A wafer dryer stands on six levelling feet, and this part gives each foot its thread in the floor of the drip tray, a 12 mm polypropylene plate. The foot has an M10 stud 25 mm long and a hexagon pad 36 mm across flats; the tray must hold water round it, the nearest part of the tray stands 21.5 mm from the stud's axis, and at two of the feet a box of mains parts must rest 25 mm above the tray's floor. The machine weighs about 105 kg, and on an uneven bench one foot may carry half of it, 105 × 9.81 / 2 = 515 N; 1,200 are needed a year.

The tray must stay tight, so the thread can't pass through. The M10 hole is blind, 31 mm deep in a boss 37 mm high, which leaves 6 mm closed above it and lets the 25 mm stud go fully home.

I turn it from PP, because it is a round part and PP can be hot-gas welded into the PP floor. A flange 38 mm across and 3 mm thick sits in a recess on the floor's underside. The foot pushes it up against a shoulder, so the weld only has to seal: 515 / (π/4 × (38² − 30²)) = 1.2 N/mm². With the foot wound out by 10 mm to level the machine, the load shears the thread with about 515 / (π × 10 × 15) = 1.1 N/mm².

The 30 mm body stands 37 − 12 = 25 mm above the floor, so the mains box can rest directly on its flat top.

The model, in build123d:

```python
"""Foot boss. Its thread is blind, so that the tray stays tight."""

from build123d import *

PLINTH_H = 43
FOOT_H = 6
FOOT_TAP_L = 31
FOOT_BOSS = 30
FOOT_FLANGE = 38
HOUSED = 3


def boss(d, z0, z1, places=((0, 0),), mode=Mode.ADD):
    with Locations(*[(x, y, (z0 + z1) / 2) for x, y in places]):
        Cylinder(d / 2, abs(z1 - z0), mode=mode)


def bore(d, z0, z1, places=((0, 0),)):
    boss(d, z0, z1, places, Mode.SUBTRACT)


def turn(*profile, mode=Mode.ADD):
    """Revolves a profile of (diameter, z) about z."""
    with BuildSketch(Plane.XZ) as s:
        Polygon(*[(d / 2, z) for d, z in profile], align=None)
    revolve(s.sketch, Axis.Z, mode=mode)


top = PLINTH_H - FOOT_H
with BuildPart() as p:
    turn((0, 0), (FOOT_FLANGE, 0), (FOOT_FLANGE, HOUSED), (FOOT_BOSS, HOUSED), (FOOT_BOSS, top - 1), (FOOT_BOSS - 2, top), (0, top))
    bore(10, 0, FOOT_TAP_L)

result = p.part
```
